Hot R410A gas leaves our rack chiller's compressor through this line and enters a tee in pipework that is clipped to the case. The compressor stands on rubber mounts and sways, shaking at 48 or 58 Hz.

Measure from the stop in the compressor's outlet socket: x to the right seen from the rear, y to the front, z up. The tee's stop lies at x 44, y 119, z −47. Both sockets open upward, with a bore of 6.45 mm and a depth of 7 mm.

The compressor's shell is 110 mm across about the outlet's axis, up to z −23. An electrical tray stands at x 65, the case's cover at z 55. A lagged tank fills everything below x 15 from y 78 on.

A switch stops the compressor at 41.5 bar; the line must bear 1.25 times that. We build 1,500 chillers a year, with one line each.

This line must hold 52 bar and still give way to a swaying compressor. Soft copper tube bends cold and brazes well. At 6.35 mm outside it leaves 0.1 mm in the sockets for filler. With a 0.8 mm wall the hoop stress is 5.19 × 4.75 / (2 × 0.8) = 15 MPa.

A short run would be stiff and would strain more for the same sway. So the line climbs over the shell's edge, drops 160 mm, crosses, rises 125 mm and comes down into the tee. The two long uprights flex. A longer loop would strain less but ring lower, nearer the compressor's 58 Hz. I estimate 26 MPa per millimetre of sway and a first mode near 81 Hz; both must be tested.

The loop passes the tank's lagging at about 8 mm, the shell at 12 mm and the tray at 14 mm. All six bends are right angles of 12.7 mm radius, two diameters, so one bending tool makes them. At least 13 mm stays straight between bends for its clamp.

The part in OpenSCAD (millimetres):

```openscad
// Discharge line, in the case's coordinates: the stop in the compressor's socket,
// from which the brief measures, lies at [-132, 189, 253]. The axes point the same way.

$fn = 96;

X = [1, 0, 0];
Y = [0, 1, 0];
Z = [0, 0, 1];
TUBE_PITCH = 25.4;
LINE_D = 6.35;
LINE_WALL = 0.8;
LINE_BEND = 12.7;
SOCKET = 7;
TEE_STOP = 6;
NIPPLE = 40;
COMPRESSOR = [-132, 189];  // the outlet's upright axis
DISCHARGE_TOP = 260;
SWITCH_TEE = [-88, 360, 22 + 7 * TUBE_PITCH];  // the next tee, under the pressure switch; level with a tube of the condenser
HOT_TEE = SWITCH_TEE - Y * (NIPPLE + 2 * TEE_STOP);
Z_LOOP = 290;
DISCHARGE_LOOP = [[-84, 240], [-106, 274]];  // the loop takes up the compressor's sway, and is meant to ring above its 48 and 58 Hz
Z_DISCHARGE_LOOP = [130, 255];

DISCHARGE = [
    [COMPRESSOR.x, COMPRESSOR.y, DISCHARGE_TOP - SOCKET],
    [COMPRESSOR.x, COMPRESSOR.y, Z_LOOP],
    for (z = [Z_LOOP, Z_DISCHARGE_LOOP[0]]) [DISCHARGE_LOOP[0].x, DISCHARGE_LOOP[0].y, z],
    for (z = Z_DISCHARGE_LOOP) [DISCHARGE_LOOP[1].x, DISCHARGE_LOOP[1].y, z],
    [HOT_TEE.x, HOT_TEE.y, Z_DISCHARGE_LOOP[1]],
    HOT_TEE + Z * TEE_STOP
];

function unit(v) = v / norm(v);

// v, square to a, carried round a bend from direction a towards b
function turn(v, a, b, angle) = v + (v * b) * (b * (cos(angle) - 1) - a * sin(angle));

// the direction in which the section of leg i starts
function side(legs, i) = i == 0 ? X : turn(side(legs, i - 1), legs[i - 1], legs[i], 90);

// [centre, direction, side] of each section along a line with square corners, the first leg along z
function centre_line(points, radius) =
    let (
        legs = [for (i = [0 : len(points) - 2]) unit(points[i + 1] - points[i])],
        last = len(legs) - 1,
        steps = ceil($fn / 4)
    ) [
        [points[0], legs[0], side(legs, 0)],
        for (i = [1 : last])
            let (a = legs[i - 1], b = legs[i], u = side(legs, i - 1))
            for (k = [0 : steps])
                let (angle = 90 * k / steps) [
                    points[i] + radius * ((1 - cos(angle)) * b - (1 - sin(angle)) * a),
                    cos(angle) * a + sin(angle) * b,
                    turn(u, a, b, angle)
                ],
        [points[last + 1], legs[last], side(legs, last)]
    ];

function ring(section, r) =
    let (u = section[2], v = cross(section[1], section[2]))
    [for (j = [0 : $fn - 1]) section[0] + r * (cos(360 * j / $fn) * u + sin(360 * j / $fn) * v)];

// The skin runs out along the outside and back through the bore.
module bent(points, radius, d, bore) {
    sections = centre_line(points, radius);
    n = len(sections);
    rings = [
        for (s = sections) ring(s, d / 2),
        for (i = [n - 1 : -1 : 0]) ring(sections[i], bore / 2)
    ];
    polyhedron(
        points = [for (r = rings) each r],
        faces = [
            for (i = [0 : 2 * n - 1], j = [0 : $fn - 1])
                let (
                    here = i * $fn,
                    next = ((i + 1) % (2 * n)) * $fn,
                    k = (j + 1) % $fn
                )
                each [
                    [here + j, next + j, next + k],
                    [here + j, next + k, here + k]
                ]
        ],
        convexity = 10
    );
}

bent(DISCHARGE, LINE_BEND, LINE_D, LINE_D - 2 * LINE_WALL);
```
